- Carries and turns the tool under a fast picker's platform.
- Datum: z = 0 at the level of the platform's ball joints, z up.
- Two 6002 bearings (15 × 32 × 9 mm) fill z = −8.6 to 9.4. A KM2 lock nut (M15 × 1, 5 mm high), set with threadlocker and without a tab washer, clamps them from above.
- A drive yoke with a 13.02 mm bore covers z = 16.5 to 38.5. Its 5 mm m6 cross pin lies at z = 28.
- The tool plate's top face is at z = −60. It has a 20.2 mm bore and five 5.5 mm holes on a 40 mm circle, one of them 13.9° anticlockwise from the cross pin, seen from above.
- Torque 16 N·m at peak; 80 N sideways at z = −100.
- Dry and indoors. The shaft enters from below.
- 200 a year.

The shaft enters from below, and bearings, nut and yoke go on from above, so the diameters step down going up: 54 mm flange, 19 mm stem, 15 mm bearing seat and thread, 13 mm end. The shoulder at z = −8.6 carries the lower bearing. A groove of 13.4 mm under the nut lets the nut reach the ring before its thread runs out.

Sideways load bends the seat at the shoulder: 80 × 91 / 331 mm³ = 22 MPa. Peak torque puts 16 / 0.013 = 1,230 N on each end of the cross pin, 63 MPa in shear. C45 needs no hardening for that.

The pin hole is reamed to 4.98 mm for a press fit, since a loose pin would hammer at every reversal. Below the flange a 19.8 mm spigot centres the tool plate, and five M5 threads go through the 10 mm flange.

It is turned from bar with tailstock support; a jig sets the threads' angle to the pin. Blackened.

The model, in build123d:

```python
"""Tool shaft."""

import math
from collections import namedtuple
from build123d import *

SHOULDER_OUT, SHOULDER_HIGH = 300, 560
LOWER_LEN, FORE_LEN, WRIST_OUT = 1120, 1100, 180
LOWER_LEAN, FORE_RISE = 16.5, 19.5          # back from upright; up from level
PICKER_TURN, PICKER_DROP = 41, 508          # first lever from +x; lever axes under the wrist pivot
PLATFORM_AT = (342, 153, -671)              # from the picker's centre
STOCK = 3                                   # on machined faces of castings
EDGE = 0.5                                  # lead-in on turned pieces
PITCH = {3: 0.5, 4: 0.7, 5: 0.8, 6: 1, 8: 1.25, 10: 1.5, 12: 1.75, 16: 2, 20: 2.5}
TAP_DRILL = {3: 2.5, 4: 3.3, 5: 4.2, 6: 5, 8: 6.8, 10: 8.5, 12: 10.2, 16: 14, 20: 17.5}
DOWEL_SLOT, DOWEL_FLOAT = 10.05, 1          # a far pair's second dowel enters a slot: its width, and the room each way along it
ZERO_KEY = 10
NIP = 0.4                                   # left under a bearing cap, so that its screws clamp the outer rings
PLATFORM_TOP = 9
CARDAN_TOP = 50
CARDAN_LOW = 66
TOOL_BEARING = (15, 32, 9)
TOOL_STEM = 13
TOOL_THREAD_END = 16
TOOL_FACE = -60
STAR_THICK = 9.53
STAR_ARMS = 5
STAR_TURN = 164


def polar(r, angle):
    return (r * math.cos(math.radians(angle)), r * math.sin(math.radians(angle)))


def plus(a, b):
    return tuple(u + v for u, v in zip(a, b))


def ring(count, pcd, start=0):
    return [polar(pcd / 2, start + 360 * k / count) for k in range(count)]


def face(origin, normal, x_dir=None):
    """A plane that looks along its normal."""
    return Plane(origin, x_dir or ((0, 1, 0) if abs(normal[0]) > 0.9 else (1, 0, 0)), normal)


def down(z, at=(0, 0)):
    return face((*at, z), (0, 0, -1))


def from_below(points):
    """Points of the plan, on a plane that looks down."""
    return [(x, -y) for x, y in points]


SHOULDER = (-SHOULDER_OUT, SHOULDER_HIGH)
ELBOW = plus(SHOULDER, polar(LOWER_LEN, 90 - LOWER_LEAN))
WRIST = plus(ELBOW, polar(FORE_LEN, 180 - FORE_RISE))
BRACKET = Pos(0, WRIST[0] - WRIST_OUT, WRIST[1])
CENTRE = BRACKET.position - Vector(0, 0, PICKER_DROP)
PICKER = Pos(CENTRE) * Rot(0, 0, PICKER_TURN)
PLATFORM = Pos(CENTRE + Vector(PLATFORM_AT)) * Rot(0, 0, PICKER_TURN)


def spot(place, *point):
    return (place * Pos(*point)).position


TOP_CROSS, LOW_CROSS = spot(PICKER, 0, 0, CARDAN_TOP), spot(PLATFORM, 0, 0, CARDAN_LOW)
CROSS_PIN = (LOW_CROSS - TOP_CROSS).cross(Vector(0, 0, 1)).normalized()
TOOL_SHAFT = Plane(PLATFORM.position, CROSS_PIN, (0, 0, 1)).location
STAR = Pos(PLATFORM.position) * Rot(0, 0, STAR_TURN) * Pos(0, 0, TOOL_FACE - STAR_THICK)
Seat = namedtuple("Seat", "name plane d high inner stock lead fit ramp", defaults=(0, STOCK, 0, False, 45))
Notch = namedtuple("Notch", "name plane")
Slot = namedtuple("Slot", "name plane depth")
Pad = namedtuple("Pad", "name plane size inner")
Holes = namedtuple("Holes", "name plane points d depth tap spot ream pitch", defaults=(0, None, False, 0))


def tapped(name, plane, points, size, depth, spot=None):
    return Holes(name, plane, points, TAP_DRILL[size], depth, size, spot, pitch=PITCH[size])


def drilled_depth(holes):
    return holes.depth + 3 * holes.pitch


def lathe_solid(profile, plane=Plane.XY):
    """A profile of (r, z), turned about the plane's normal."""
    return Solid.revolve(Face(Wire.make_polygon([(r, 0, z) for r, z in profile])), 360, Axis.Z).moved(plane.location)


def pad_outline(pad):
    half = pad.size / 2
    return oblong(-half, -half, half, half, 12).moved(pad.plane.location)


def notch_outline(notch):
    return oblong(0, -ZERO_KEY / 2, 26, ZERO_KEY / 2, 4).moved(notch.plane.location)


def slot_outline(slot):
    return Face(belt([(s * DOWEL_FLOAT, 0, DOWEL_SLOT / 2) for s in (-1, 1)])).moved(slot.plane.location)


def cutters(feature):
    """What the tools take away for one feature."""
    if isinstance(feature, Pad):
        return [Solid.extrude(pad_outline(feature), feature.plane.z_dir * (STOCK + 1))]
    if isinstance(feature, Notch):
        return [Solid.extrude(notch_outline(feature), feature.plane.z_dir * -ZERO_KEY)]
    if isinstance(feature, Slot):
        return [Solid.extrude(slot_outline(feature), feature.plane.z_dir * -feature.depth)]
    if isinstance(feature, Seat):
        r, high, lead, slope = feature.d / 2, feature.high, feature.lead, math.tan(math.radians(feature.ramp))
        mouth = [(r, high - lead / slope), (r + lead + 0.2 * slope, high + 0.2), (0, high + 0.2)] if lead else [(r, high), (0, high)]
        return [lathe_solid([(0, 0), (r, 0), *mouth], feature.plane)]
    r, deep = feature.d / 2, drilled_depth(feature)
    wide = feature.tap / 2 or r
    thread = [(r, -feature.depth), (wide, -feature.depth)] if feature.tap else []
    top = [(wide, 0), (feature.spot[0] / 2, 0), (feature.spot[0] / 2, feature.spot[1]), (0, feature.spot[1])] if feature.spot else [(wide, 0.5), (0, 0.5)]
    one = lathe_solid([(0, -deep - 0.6 * r), (r, -deep), *thread, *top])
    return [one.moved(place) for place in heads(feature)]


def heads(holes):
    return [holes.plane.location * Pos(*p) for p in holes.points]


def broken(profile, edge=EDGE):
    """A turned profile (anticlockwise in r, z) with a chamfer on each square outside corner."""
    out = []
    for a, b, c in zip(profile[-1:] + profile[:-1], profile, profile[1:] + profile[:1]):
        u, v = (Vector(b) - Vector(a)).normalized(), (Vector(c) - Vector(b)).normalized()
        square = b[0] > 0 and u.cross(v).Z > 0.99
        out += [(b[0] - edge * u.X, b[1] - edge * u.Y), (b[0] + edge * v.X, b[1] + edge * v.Y)] if square else [b]
    return out


def turned(profile, features=()):
    with BuildPart() as piece:
        with BuildSketch(Plane.XZ):
            Polygon(*profile, align=None)
        revolve(axis=Axis.Z)
        for feature in features:
            add(cutters(feature), mode=Mode.SUBTRACT)
    return piece.part


def rounded(corners):
    """A face from corners (x, y, radius)."""
    outline = Face(Wire.make_polygon([c[:2] for c in corners]))
    for x, y, radius in corners:
        if radius:
            outline = outline.fillet_2d(radius, [min(outline.vertices(), key=lambda v: math.hypot(v.X - x, v.Y - y))])
    return outline if outline.normal_at().Z > 0 else -outline


def oblong(x0, y0, x1, y1, r):
    return rounded([(x0, y0, r), (x1, y0, r), (x1, y1, r), (x0, y1, r)])


def belt(circles):
    """The outline of a belt laid anticlockwise round circles (x, y, r)."""
    pairs = list(zip(circles, circles[1:] + circles[:1]))
    normals = [math.degrees(math.atan2(b[1] - a[1], b[0] - a[0]) - math.acos((a[2] - b[2]) / math.dist(a[:2], b[:2]))) for a, b in pairs]
    on = lambda c, angle: plus(c[:2], polar(c[2], angle))
    edges = []
    for (a, b), before, after in zip(pairs, normals[-1:] + normals[:-1], normals):
        edges.append(Edge.make_three_point_arc(on(a, before), on(a, before + (after - before) % 360 / 2), on(a, after)))
        edges.append(Edge.make_line(on(a, after), on(b, after)))
    return Wire(edges)


TOOL_LIP = 27
TOOL_STACK = PLATFORM_TOP + NIP
TOOL_SEAT = TOOL_STACK - 2 * TOOL_BEARING[2]
STAR_BOLTS = ring(STAR_ARMS, 40)
STAR_ON_SHAFT = [tuple((TOOL_SHAFT.inverse() * STAR * Pos(*p)).position)[:2] for p in STAR_BOLTS]
TOOL_SHAFT_END, YOKE_PIN_Z, YOKE_PIN_HOLE = 38, 28, 4.98      # press fit for an ISO 2338 pin 5 m6
TOOL_SHAFT_PROFILE = broken([(0, TOOL_FACE - 5), (9.9, TOOL_FACE - 5), (9.9, TOOL_FACE), (27, TOOL_FACE), (27, TOOL_FACE + 10), (9.5, TOOL_FACE + 10), (9.5, TOOL_SEAT),
                             (TOOL_BEARING[0] / 2, TOOL_SEAT), (TOOL_BEARING[0] / 2, TOOL_THREAD_END), (TOOL_STEM / 2, TOOL_THREAD_END), (TOOL_STEM / 2, TOOL_SHAFT_END), (0, TOOL_SHAFT_END)])
RELIEF_D = 13.4
RELIEF_WIDE = 2
RELIEF_LOW = TOOL_STACK - 1.5
TOOL_SHAFT_CUTS = [tapped("star screws", down(TOOL_FACE), from_below(STAR_ON_SHAFT), 5, 12),
                   Holes("pin hole", face((TOOL_STEM / 2, 0, YOKE_PIN_Z), (1, 0, 0)), [(0, 0)], YOKE_PIN_HOLE, 17, ream=True)]


def tube(inner, outer, z0, z1):
    return turned([(inner / 2, z0), (outer / 2, z0), (outer / 2, z1), (inner / 2, z1)])


with BuildPart() as shaft:
    add(turned(TOOL_SHAFT_PROFILE, TOOL_SHAFT_CUTS))
    add(tube(RELIEF_D, TOOL_LIP, RELIEF_LOW, RELIEF_LOW + RELIEF_WIDE), mode=Mode.SUBTRACT)

result = shaft.part
```
